Four of these carry the steel front bumper of a tow tractor, two on each side, clear of a thin plastic hood panel.

Requirements, measured outward from the chassis plate's side face:
- The bumper's inside face lies at 60.65 mm. Its wall is 6.35 mm thick.
- Each mount takes one M12 × 30 hexagon bolt from outside.
- The hood panel lies between chassis and bumper, and has a 32 mm round hole on the bolt's axis.
- If the tractor drives one corner against a wall, 3,070 N act along the tractor on the two mounts of that side.
- The bumper comes off whenever the hood panel does, so the thread sees repeated use.
- 400 a year, indoors.

The mount is a short cantilever. It is turned from 28 mm S235 bar to a length of 60.65 mm and welded to the chassis plate by its plain end.

Half of 3,070 N at the full length gives 1,535 × 60.65 = 93,000 N mm. On a solid 28 mm section that is 43 MPa at the root. The diameter also leaves 2 mm all round in the panel's hole, so the panel never carries the bumper.

The M12 thread is 32 mm deep, and the drill goes 4 mm further. The bolt reaches 23.65 mm into it, almost two diameters, which suits a joint that is opened often. The hole stops 24.65 mm short of the welded end, so the most heavily bent section stays solid.

The part in CadQuery (millimetres):

```python
"""Bumper boss."""

import cadquery as cq

T6 = 6.35
CORE = {3: 2.5, 4: 3.3, 5: 4.2, 6: 5, 8: 6.8, 10: 8.5, 12: 10.2, 16: 14}  # tap drills

NOSE_Y = 338
BUMPER_Y = 405
BUMPER_BOSS_D = 28

length = BUMPER_Y - T6 - NOSE_Y
d = BUMPER_BOSS_D
thread = 12

depth = 2.5 * thread + 2
result = (
    cq.Workplane("XY")
    .circle(d / 2)
    .extrude(length)
    .faces(">Z")
    .workplane()
    .hole(thread, depth)
    .faces(">Z")
    .workplane()
    .hole(CORE[thread], depth + 4)
)
```
